- Four of these hold a removable sheet guard over the chains at the end of a roller deck.
- Datum: the outer face of the deck's end plate.
- The guard is 2 mm steel and weighs 9 kg with its fittings, centre about 120 mm out from the plate. Its top and bottom walls meet the plate at right angles, with their inner faces 189 mm apart.
- Each wall has two 6.6 mm holes, 12 mm from the plate: at ±200 mm from the centreline above and ±92 below.
- Below, a wear strip on the guard begins 22 mm from the plate, and a moving chain 24.6 mm from it.
- The guard comes off for chain work, and only its outside can be reached.
- 160 a year.

Only the outside can be reached, so the thread has to be in the tab. The guard's weight is small: 9 kg at 120 mm makes 10.6 N m, or about 56 N of pull between top and bottom.

That allows a plain block of S235 flat bar, 20 × 8, sawn to 30 mm. One of its narrow long sides is welded to the end plate, and the guard's wall lies flat on the wide side. The tab reaches 20 mm out, which keeps it 2 mm short of the wear strip and 4.6 short of the chain, so the same piece serves above and below.

An M5 thread runs right through the 8 mm thickness, 12 mm from the plate. That is more than one and a half diameters of thread, enough for a screw that is undone often. The guard's 6.6 mm holes around an M5 screw take up the small errors of welding.

The model, in CadQuery:

```python
"""Guard tab."""

import cadquery as cq

TAB, TAB_L, TAB_HOLE = (20, 8), 30, 12

tab = (
    cq.Workplane("XY")
    .box(*TAB, TAB_L, centered=(False, False, True))
    .faces("<Y")
    .workplane(origin=(TAB_HOLE, 0, 0))
    .hole(5)
)

result = tab
```
